- A plain disc for a multi-plate clutch that runs in gear oil. It turns with the inner hub and is squeezed between two lined discs.
- Datum: the clutch axis.
- Hub: 94 mm across, with four half-round grooves along it, 12 mm in diameter, centred on the 94 mm circle at 45, 135, 225 and 315 degrees.
- Linings: 96 mm inside, 120 mm outside.
- Outer basket: 123 mm across inside, turning at a different speed while the clutch slips.
- Must slide freely along the hub when the pack opens by 2 mm in all.
- Load: 540 N of clamping; 6.8 N m from the two linings together.
- Five per clutch, 15,000 a year.

15,000 a year of one flat shape pays for a compound die, which blanks the inside and outside in one stroke and so keeps them true to each other. The sheet is 1.5 mm C45, tumbled afterwards so that no burr cuts the linings.

Four round tabs reach into the hub's grooves. They are 11.5 mm across in 12 mm grooves, so they have 0.25 mm all round to slide. The ring's 95 mm bore stands 0.5 mm off the hub, which leaves the driving to the tabs. Each carries 6.8 / 0.047 / 4 = 36 N, little for an edge 1.5 mm thick, so a thicker disc would only lengthen the pack.

The outside is 118 mm. That covers all but the last millimetre of the lining and stays 2.5 mm clear of the basket.

The part in CadQuery (millimetres):

```python
"""Steel disc."""

import math
import cadquery as cq

STEEL_T = 1.5
POSTS = 4
DRUM_D = 94
DISC_D = 120
SCALLOP_D = 12


def polar(r, angle):
    return r * math.cos(math.radians(angle)), r * math.sin(math.radians(angle))


def circle_of(r, count, first=0):
    return [polar(r, first + 360 * k / count) for k in range(count)]


scallops = (
    cq.Workplane("XY")
    .pushPoints(circle_of(DRUM_D / 2, POSTS, 45))
    .circle(SCALLOP_D / 2 - 0.25)
    .extrude(STEEL_T)
)

plate = (
    cq.Workplane("XY")
    .circle(DISC_D / 2 - 1)
    .circle(DRUM_D / 2 + 0.5)
    .extrude(STEEL_T)
    .union(scallops)
)

result = plate
```
